A camera tilts by 90° up and down inside a dry housing on an underwater vehicle. This piece is the clear wall between camera and water. Depth is 300 m (3.0 MPa), for long and repeated dives.

Datum: the tilt axis, at the lens's middle.

- Two end caps seat at 50 mm either side of the datum. Their spigots are 67.8 mm across and 12 mm long, each with two O-rings of 2 mm cord for a 68 mm bore. The caps' flanges will be cut to suit the piece's end faces.
- The lens's front is 20 mm from the axis and sees 90°.
- The deck's top lies 50 mm below the axis. Under the piece it has an opening from −50 to 50 mm along the axis, reaching 30 mm behind it and open ahead.
- 50 a year.

The camera turns about the tube's own axis, so a plain cylinder gives it the same view at every tilt. I turn it from cast acrylic and polish it. It should be annealed after that, not just as stock: turning and polishing leave stresses from which acrylic crazes.

Pressure sets the wall. Acrylic bears 7 to 10 MPa lastingly. A 10 mm wall would carry 2 × 3.0 × 44²/(44² − 34²) = 14.9 MPa at the bore. At 110 mm outside, a 21 mm wall, it is 9.7 MPa. That is close, so each window wants a pressure test.

At this diameter the tube dips into the deck's opening. An 8 mm bevel on each end clears the opening's edge by 2.1 mm. It stays out of the picture: the 90° view leaves the outside 25 mm from the middle, and the bevels begin at 42 mm.

Lead-ins of 20° at both ends, 69.4 mm wide, let the O-rings enter uncut.

The model, in CadQuery:

```python
"""Camera window."""

from math import radians, tan
import cadquery as cq

LEAD_IN = 20
WINDOW_D = 110
WINDOW_BORE = 68
WINDOW_HALF = 50
EYE_BEVEL = 8  # on the window's ends, where it clears the deck


def mouth(bore, z, way, flare=1):
    """The lead-in of a seal bore, from the end face inward."""
    return [((bore + flare) / 2, z), (bore / 2, z + way * flare / 2 / tan(radians(LEAD_IN)))]


window = (
    cq.Workplane("XZ")
    .polyline([
        (WINDOW_D / 2 - EYE_BEVEL, -WINDOW_HALF),
        (WINDOW_D / 2, -WINDOW_HALF + EYE_BEVEL),
        (WINDOW_D / 2, WINDOW_HALF - EYE_BEVEL),
        (WINDOW_D / 2 - EYE_BEVEL, WINDOW_HALF),
        *mouth(WINDOW_BORE, WINDOW_HALF, -1, 1.4),
        *mouth(WINDOW_BORE, -WINDOW_HALF, 1, 1.4)[::-1],
    ])
    .close()
    .revolve(360, (0, 0), (0, 1))
)

result = window
```
